A 3 mm metal plate has to stand 1.5 mm clear of a printed plastic cover, at each of four M4 screws. Please design what fills that gap.

At each screw, measured from its axis: the plate has a 4.5 mm hole and a rounded corner of 8 mm radius. The cover has a threaded insert, 5 mm outside and flush with its face, in a boss 11 mm across. Each place carries up to 70 N of pressure on top of the screw's clamping force, and must not settle, or the screw loosens. The base runs indoors. We need 32 a year.

Settling is the risk here, so the spacer is metal: 6061-T6 sheet of 1.5 mm, which is the gap itself. A laser-cut ring needs no further machining, only tumbling to take off the burr.

The outside is 9 mm, so it stays on the 11 mm boss and under the plate's corner. The bore is 4.5 mm, enough for the M4 screw but less than the insert's 5 mm. The ring therefore overlaps the insert's rim and resists its being drawn up out of the plastic when the screw is tightened. The face has 48 mm², so 70 N adds only 1.5 MPa to the clamping pressure.

The model, in build123d:

```python
"""Adapter spacer."""

from build123d import *

CUT = Mode.SUBTRACT
DECK_TOP = 127
DECK_T = 4
DECK_UNDER = DECK_TOP - DECK_T
CLEAR = {2.2: 2.5, 2.5: 2.7, 2.9: 3.2, 3: 3.4, 4: 4.5, 5: 5.5}  # clearance holes
SERVO_LUGS = 34
SERVO_BULGE = 3.5
HORN_T = 2
ADAPTER_TOP = DECK_UNDER - SERVO_LUGS - SERVO_BULGE - HORN_T
ADAPTER_T = 3
SPACER_D = 9
COVER_TOP = 79
SPACER_T = ADAPTER_TOP - ADAPTER_T - COVER_TOP


def posts(points, d, z, mode=Mode.ADD):
    """Upright bosses, or holes, over the span z."""
    with Locations(*[(x, y, sum(z) / 2) for x, y in points]):
        Cylinder(d / 2, abs(z[1] - z[0]), mode=mode)


with BuildPart() as spacer:
    posts([(0, 0)], SPACER_D, (0, SPACER_T))
    posts([(0, 0)], CLEAR[4], (0, SPACER_T), CUT)

result = spacer.part
```
